- This is the conducting cage of a four-pole induction rotor. Current induced in its bars drives an air pump's crank.
- It fills a laminated core 52 mm across and 50 mm long with 22 closed slots. Each slot runs from 18.45 to 25.5 mm from the axis, widens from 2.3 to 3.5 mm, and is skewed by 16.4° over the length.
- All bars must be joined at both ends.
- Free length beyond the core: 13 mm in front and 10 mm behind, up to fixed bearing hubs.
- Inner limit: a shaft collar 20 mm across. Outer limit: fixed copper rings 26.7 mm from the axis.
- 10,000 a year, running all day at about 1,575 rpm beside a winding at up to 120 °C.

Bars and end rings are cast as one piece, straight into the core, so there are no joints to add resistance. A356 runs well into slots only 2.3 mm wide. It conducts at about 40% of copper, so bars and rings are generous in section.

An end ring carries more current than a bar: 1 / (2 × sin 16.4°) = 1.8 times as much. Its section is about 11.7 × 8 = 94 mm², five times a bar's 19 mm², so most of the resistance lies in the bars.

The rings reach from 13 to 25.2 mm from the axis. That clears the shaft collar by 3 mm and the copper rings by 1.5 mm. It also leaves a rim of 0.8 mm on the core's face for the steel dies to close on. At 8 mm high, a ring stays 2 mm from the rear hub. Its sides taper slightly so that the dies draw off.

The model, in FreeCAD:

```python
"""Rotor cage."""

import math

import FreeCAD as App
import Part
from FreeCAD import Vector

STACK = 50
BARS = 22
END_RING = (13, 25.2, 8)
BAR_ENDS, SKEW = ((19.6, 1.15), (23.75, 1.75)), 360 / BARS  # distance from the axis, radius


def turned(*points):
    """The solid that an outline of (radius, z) sweeps round z."""
    outline = [Vector(r, 0, z) for r, z in points]
    face = Part.Face(Part.makePolygon(outline + outline[:1]))
    return face.revolve(Vector(0, 0, 0), Vector(0, 0, 1), 360)


def rotor_bars():
    """Skewed by one slot over the stack."""
    (r0, w0), (r1, w1) = BAR_ENDS
    z = -STACK / 2
    # the flanks run into the outer round just short of its widest point
    lean = 2 * math.atan2(w1 - w0, r1 - r0)
    x, y = r1 - w1 * math.sin(lean), w1 * math.cos(lean)
    slot = Part.Wire([
        Part.LineSegment(Vector(r0, -w0, z), Vector(x, -y, z)).toShape(),
        Part.Arc(Vector(x, -y, z), Vector(r1 + w1, 0, z), Vector(x, y, z)).toShape(),
        Part.LineSegment(Vector(x, y, z), Vector(r0, w0, z)).toShape(),
        Part.Arc(Vector(r0, w0, z), Vector(r0 - w0, 0, z), Vector(r0, -w0, z)).toShape(),
    ])

    # a straight spine, with a helix to turn the slot on its way up
    spine = Part.Wire([Part.makeLine(Vector(0, 0, z), Vector(0, 0, z + STACK))])
    helix = Part.Wire(Part.makeHelix(STACK * 360 / SKEW, STACK, r1).translated(Vector(0, 0, z)).Edges)
    sweep = Part.BRepOffsetAPI.MakePipeShell(spine)
    sweep.setAuxiliarySpine(helix, True, 0)
    sweep.add(slot)
    sweep.build()
    sweep.makeSolid()
    bar = sweep.shape()
    return [bar.rotated(Vector(0, 0, 0), Vector(0, 0, 1), i * 360 / BARS) for i in range(BARS)]


def end_rings():
    inner, outer, high = END_RING
    ring = turned((inner, STACK / 2), (outer, STACK / 2), (outer - 0.4, STACK / 2 + high), (inner + 0.5, STACK / 2 + high))
    return [ring, ring.mirror(Vector(0, 0, 0), Vector(0, 0, 1))]


top, bottom = end_rings()
cage = top.multiFuse([bottom] + rotor_bars())

result = cage
Part.show(result)
```
